- Carries and drives one leg of a 150 g walking toy. The same piece should serve left and right: 200,000 a year.
- Datum: the body's flank, z = 0, and the axle's centre.
- Axle: fixed nylon pin, 4.25 mm diameter. Its head is 4.9 mm across, from z = 5.95 to 7.05.
- Driven by a 12-tooth nylon idler, module 0.8, shift +0.25, 14.4 mm away, teeth from z = 0.2 to 3.6. The crank turns at half its speed.
- Leg pin, 6 mm off centre, seated at z = 7.8. It has a hexagon 4.2 mm over corners and 2.5 mm long, then a split stem 2.7 mm thick and 4.6 mm long. Its barbs, 3.4 mm across, catch 3.6 mm down the stem, and its tip ends at z = 0.7.
- The leg loads that pin at z = 9.1 with up to about 2.3 N. Stall torque is 42 mN·m.
- A 2.4 mm timing mark lies in the flank, 5.6 mm from the axle. It must show when the leg pin stands 90 degrees to either side of it.

The leg pulls outside the bearing, so tilt governs this piece. The bore runs through the whole hub, 5.6 mm long and 4.4 mm wide. With 0.15 mm play over the 5.3 mm behind its chamfer, the gear tilts 1.6 degrees at most. That lowers a tooth's edge by 10.2 × 0.028 = 0.3 mm, and the teeth start 0.9 mm off the flank, so they never scrape. The leg pin's tip, 0.7 mm off it, sinks by 7.3 × 0.028 = 0.2 mm and clears it too.

Half the idler's speed means 24 teeth. They overlap the idler's by 2.7 mm.

Acetal runs well on the nylon axle and idler, and it is tough enough for the leg pin's pressed hexagon. The snap's spring is the pin's own split stem. Injection moulding forms teeth, disc and bosses in one shot. The leg pin's boss holds the hexagon first, then a 2.8 mm hole whose far edge catches the barbs. The back is hollowed to leave a 1.5 mm disc.

Two 2.4 mm holes, opposite each other and square to the leg pin, show the timing mark on either side of the body.

The part in build123d (millimetres):

```python
"""Crank gear. Its bore runs through the whole hub, so the leg's overhung load tilts it by 1.6 degrees at most.

Here z = 0 lies 0.4 mm outside the body's flank. Levels named _W count from the toy's middle plane; the flank is at CASE_W.
"""

import math
from build123d import *

HOLE = 4
COLLAR = 1  # gap between the disc's outer face and the leg
RECESS_D = 5.1
BOSS_D = 6.6
SEAT = 2.2
HEADED_HOLE = 4.4
AXLE_SEAT = 5.6
HEADED_END = (2.5, 3.6)
STEM_HOLE = 2.8
STEM_BARB_D = 3.4
LEAD_IN = 0.3
PLAY = 0.2
DRAFT = 1
WALL = 1.5


def place(origin, angle, point):
    """Where a point of a piece lies when the piece stands at origin, turned by angle."""
    c, s = math.cos(math.radians(angle)), math.sin(math.radians(angle))
    return origin[0] + point[0] * c - point[1] * s, origin[1] + point[0] * s + point[1] * c


def bearing(a, b):
    return math.degrees(math.atan2(b[1] - a[1], b[0] - a[0]))


O = (0, 0)
CASE_W = 13.5
OUTER_MODULE = 0.8
DISC_T = 24
OUTER_SHIFT = 0.25
GEAR_W = 13.9
GEAR_FACE = 3.6
DISC_D = 21.2
CRANK_W = 20.5
CRANK_TEETH_W = 14.4  # the teeth start 0.9 off the flank, which they so clear when the leg's load tilts the gear
LEG_THROW = 6
TIMING_R = 5.6
TIMING_D = 2.4
SHIN_W = CRANK_W + COLLAR


def outline(corners, z=0):
    """The face inside a belt laid anticlockwise round corners (x, y) and wheels (x, y, r); a negative r is a hollow."""
    wheels = [(*c, 0)[:3] for c in corners]
    runs = []
    for a, b in zip(wheels, wheels[1:] + wheels[:1]):
        way = bearing(a, b) + math.degrees(math.asin((a[2] - b[2]) / math.dist(a[:2], b[:2])))
        runs.append((way, Vector(*place(a, way, (0, -a[2])), z), Vector(*place(b, way, (0, -b[2])), z)))
    edges = []
    for wheel, before, after in zip(wheels, runs[-1:] + runs, runs):
        if wheel[2]:
            turn = (after[0] - before[0]) % 360 - (360 if wheel[2] < 0 else 0)
            edges.append(Edge.make_three_point_arc(before[2], (*place(wheel, before[0] + turn / 2, (0, -wheel[2])), z), after[1]))
        edges.append(Edge.make_line(after[1], after[2]))
    return Face(Wire(edges))


def pad(shape, z0, z1, draft=DRAFT, mode=Mode.ADD):
    """Extrudes an outline from z0 to z1; it narrows on the way."""
    face = shape if isinstance(shape, Face) else outline(shape)
    body = extrude(face if face.normal_at().Z > 0 else -face, amount=abs(z1 - z0), taper=draft, mode=Mode.PRIVATE)
    add((body if z1 > z0 else body.mirror(Plane.XY)).moved(Pos(0, 0, z0)), mode=mode)


def bosses(points, d, z0, z1, draft=DRAFT, mode=Mode.ADD):
    """Round features of diameter d at z0 that narrow toward z1."""
    height, start = abs(z1 - z0), (Align.CENTER, Align.CENTER, Align.MIN)
    with Locations(*[Location((*point[:2], z0), (0 if z1 > z0 else 180, 0, 0)) for point in points]):
        if draft:
            Cone(d / 2, d / 2 - height * math.tan(math.radians(draft)), height, align=start, mode=mode)
        else:
            Cylinder(d / 2, height, align=start, mode=mode)


def bores(points, z0=-30, z1=30, d=HOLE, draft=0):
    bosses(points, d, z0, z1, draft, Mode.SUBTRACT)


def spun(profile, points, z0, z1, mode):
    """Revolves a half section (r, s) at each point; s runs from the level z0 toward z1."""
    for point in points:
        turned(profile, at=Location((*point[:2], z0), (0 if z1 > z0 else 180, 0, 0)), mode=mode)


def snap_socket(point, mouth, end):
    """A headed pin's socket: the seat, a floor to stop on, and the stem's drafted hole, behind which the barbs open."""
    (grip, stem), r, recess = end, HOLE / 2, STEM_BARB_D / 2 + 0.15
    ledge = grip + stem - 0.05
    spun([(0, 0), (r + LEAD_IN, 0), (r, LEAD_IN), (r, grip - 0.2), (r - 0.05, grip), (STEM_HOLE / 2 + 0.04, grip), (STEM_HOLE / 2, ledge), (recess, ledge), (recess + 0.04, ledge + 3), (0, ledge + 3)],
         [point], mouth, mouth - ledge, Mode.SUBTRACT)


def pivot_holes(points, back=0, seat=SEAT, d=HOLE):
    """Holes that turn on a pin, recessed for its barbs or its head."""
    r = d / 2
    spun([(0, -1), (r + LEAD_IN + 0.02, -1), (r + LEAD_IN, 0), (r, LEAD_IN), (r, seat), (RECESS_D / 2, seat), (RECESS_D / 2 + 0.06, seat + 6), (0, seat + 6)], points, back, back + seat, Mode.SUBTRACT)


def turned(profile, axis=Axis.Z, at=Location(), mode=Mode.ADD):
    """Revolves a half section: (r, z) about Z, or (x, r) about X."""
    section = Plane.XZ * outline(profile) if axis == Axis.Z else outline(profile)
    add(Solid.revolve(section, 360, axis).moved(at), mode=mode)


def gear(module, teeth, shift=0, addendum=1, backlash=0.07, flare=0):
    """An involute gear's face, 20 degrees, with one tooth on +x; under the base circle each flank flares out by so much."""
    pitch, pressure = module * teeth / 2, math.radians(20)
    base, tip, root = pitch * math.cos(pressure), pitch + module * (addendum + shift), pitch - module * (1.25 - shift)

    def half(r):
        roll = math.acos(min(base / r, 1))
        thick = module * (math.pi / 2 + 2 * shift * math.tan(pressure)) - backlash
        return math.degrees(thick / (2 * pitch) + math.tan(pressure) - pressure - math.tan(roll) + roll)

    low, foot = max(base, root), half(root) + math.degrees(flare / root)
    flank = [low, (2 * low + tip) / 3, tip]
    edges = []
    for k in range(teeth):
        def spot(r, angle):
            return place(O, 360 * k / teeth + angle, (r, 0))
        edges += [Edge.make_three_point_arc(*[spot(r, way * half(r)) for r in flank]) for way in (-1, 1)]
        edges += [Edge.make_line(spot(tip, -half(tip)), spot(tip, half(tip))), Edge.make_line(spot(root, foot), spot(root, 360 / teeth - foot))]
        if root < base:
            edges += [Edge.make_line(spot(root, way * foot), spot(low, way * half(low))) for way in (-1, 1)]
    return Face(Wire(edges))


def toothed_disc(back, top):
    pad(gear(OUTER_MODULE, DISC_T, -OUTER_SHIFT, backlash=0.12), GEAR_FACE, back, 0)
    bosses([O], DISC_D, GEAR_FACE, top)
    bores([O], back, top - WALL, 14.6, DRAFT)


top, hub, land, pin = CRANK_W - GEAR_W, CASE_W + PLAY - GEAR_W, SHIN_W - PLAY - GEAR_W, (LEG_THROW, 0)
with BuildPart() as p:
    toothed_disc(CRANK_TEETH_W - GEAR_W, top)
    bosses([pin], BOSS_D, top - WALL + 0.1, GEAR_FACE + 0.1)
    bosses([pin], 4.7, top - WALL + 0.1, land - sum(HEADED_END) + 0.05)
    bosses([O], 7.8, top - WALL + 0.1, hub)
    bosses([pin], 6, top, land)
    pivot_holes([O], hub, AXLE_SEAT, HEADED_HOLE)
    snap_socket(pin, land, HEADED_END)
    bores([(0, TIMING_R), (0, -TIMING_R)], top, top - WALL, TIMING_D, 0.5)

result = p.part
```
